Our truck charges at a dock through two strips in its nose; please design the strip. Two per truck, 600 a year.

The dock's sprung shoe is 80 mm wide and 16 mm high. It presses on the strip's front face and rubs a little at each docking. The current is 20 A at 48 V.

Take the middle of the strip's back face as datum. The back rests on two brass sleeves at x = ±25, in an insulating block that will be pocketed to suit your outline. M5 screws come through the sleeves from behind, and one of them also holds the cable's lug. The front must not stand out past the nose's face, 13.5 mm from the datum. The strips lie 40 mm apart, centre to centre, behind a window 110 mm wide. Keep at least 15 mm between them.

The shoe needs a plain face, so no screw may come through the front. That sets the thickness. An M5 thread 7.5 mm deep, with its drill point, reaches 11.2 mm in from the back. A 12.7 mm bar leaves 1.5 mm of metal over it, and its face stays 0.8 mm behind the nose.

Copper carries the current with almost no heating: 20 A through 20 × 12.7 mm is under 0.1 A/mm². The face can wear by about 1 mm before it nears the drilled holes.

The strip is 100 mm long and 20 mm high. That gives the 80 mm shoe 10 mm of error sideways and 2 mm in height, and keeps 20 mm between the two poles. The ends have 4 mm corner radii, which a cutter can also leave in the block's pocket.

It is milled from bar, then drilled and tapped from the back.

CAD program (CadQuery, mm):

```python
"""Charging contact."""

from math import radians, tan
import cadquery as cq

SIDES = (1, -1)
PITCH = {3: 0.5, 4: 0.7, 5: 0.8, 6: 1, 8: 1.25, 10: 1.5}
CONTACT = (100, 20, 12.7)
CONTACT_R = 4
CONTACT_SCREW_X = 25


def tap(d, depth):
    """A blind tapped hole from the origin along +z; the tap drill goes three pitches further."""
    r, floor = (d - PITCH[d]) / 2, depth + 3 * PITCH[d]
    return (
        cq.Workplane("XZ")
        .polyline([(0, 0), (d / 2, 0), (d / 2, depth), (r, depth), (r, floor), (0, floor + r * tan(radians(31)))])
        .close()
        .revolve(360, (0, 0), (0, 1))
    )


contact = (
    cq.Workplane("XY")
    .box(*CONTACT, centered=(True, True, False))
    .edges("|Z")
    .fillet(CONTACT_R)
)
for s in SIDES:
    contact = contact.cut(tap(5, 7.5).translate((s * CONTACT_SCREW_X, 0, 0)))

result = contact
```
